- What it does: fills the space between the end of a transformer's first winding and the bobbin flange, and keeps the wire away from the edge.
- Bobbin tube: 61.8 x 35.1 mm, corners 1.5 mm, with 44.7 mm between flanges. One piece goes at each end.
- Winding: six layers, 73 turns a layer, 0.513 mm over the enamel, 3.1 mm flat build. It bows to 1.1 times that on the long sides and 1.25 times at the ends.
- Two winding ends in 1.5 mm sleeves leave through slots in one flange, each 3 mm wide and open outward from 2.2 mm off the tube, both on the same short side of the tube, 15 mm to one side of its centre line and 5 mm to the other.
- Surface path wanted from the wire to the flange: 3 mm or more.
- Varnished afterwards; class 130.
- 80,000 pieces a year.

The wire decides the width: 73 x 0.513 = 37.4 mm, so 44.7 mm leaves 3.6 mm at each end. Tape 3.5 mm wide uses nearly all of it and beats the 3 mm path.

Adhesive tape is wound straight onto the tube by the winding machine, up to the same build as the wire. The outer layers then have a shoulder to lie against, and the next insulation gets a level bed.

The sleeved ends have to cross the tape without making a lump. Two gaps, each 3 mm wide, take the 1.5 mm sleeves. They begin 2.2 mm out from the tube, so that much tape stays beneath each sleeve, and they are open outward, where the build at the coil's end is about 3.9 mm. A continuous tape can't leave a gap, so on the piece that the ends cross the machine winds whole turns only up to the 2.2 mm; above that the tape is laid in cut lengths that stop at the gaps. Both pieces are drawn alike, though only the one that the ends cross needs the gaps.

The model, in CadQuery:

```python
"""Inner margin."""

import cadquery as cq

CORE_W = 96
LEG = CORE_W / 6
BOBBIN_H = 47.5
FLANGE_T = 1.4
WINDING_H = BOBBIN_H - 2 * FLANGE_T
TUBE_L, TUBE_W, TUBE_R = 61.8, 35.1, 1.5
LEAD_SLOT = 3
LEAD_YS = (-15, -5, 5, 15)
SLOT_ROOT = 2.2
LEAD_OUTS = {"H1": ("Inner primary", 1, 0), "H3": ("Outer primary", 1, 1), "H2": ("Inner primary", 1, 2), "H4": ("Outer primary", 1, 3),
             "X1": ("Secondary", -1, 0), "X2": ("Secondary", -1, 2)}
LAYERS = {"Inner primary": 3.1, "Layer insulation": 0.1, "Outer primary": 3.1, "Barrier": 0.5, "Secondary": 5.65, "Outer wrap": 0.5}
SIDE_BOW, END_BULGE = 1.1, 1.25  # the layers bow in the core's windows, and more at the coil's ends, where the leads cross them
MARGINS = {"Inner primary": ("Inner margin", 3.5), "Outer primary": ("Outer margin", 3.5), "Secondary": ("Secondary margin", 4)}


def build_under(layer):
    """The coil's build beneath that layer."""
    return sum(list(LAYERS.values())[:list(LAYERS).index(layer)])


def coil_outline(build):
    """Length, width and corner radius of the coil at that build."""
    return TUBE_L + 2 * END_BULGE * build, TUBE_W + 2 * SIDE_BOW * build, TUBE_R + build


def slot_root(layer):
    """Where the flange's slot for that winding's end begins."""
    return coil_outline(build_under(layer))[0] / 2 + SLOT_ROOT


def coil_block(build, height):
    length, width, radius = coil_outline(build)
    return cq.Workplane("XY").box(length, width, height).edges("|Z").fillet(radius)


def coil_layer(layer, height=WINDING_H):
    under = build_under(layer)
    return coil_block(under + LAYERS[layer], height).cut(coil_block(under, height))


layer = "Inner primary"

width = MARGINS[layer][1]
ring = coil_layer(layer, width)
slots = (
    cq.Workplane("XY")
    .pushPoints([(s * (slot_root(layer) + LEG / 2), LEAD_YS[i]) for wound, s, i in LEAD_OUTS.values() if wound == layer])
    .box(LEG, LEAD_SLOT, width)
)
tape = ring.cut(slots)

result = tape
```
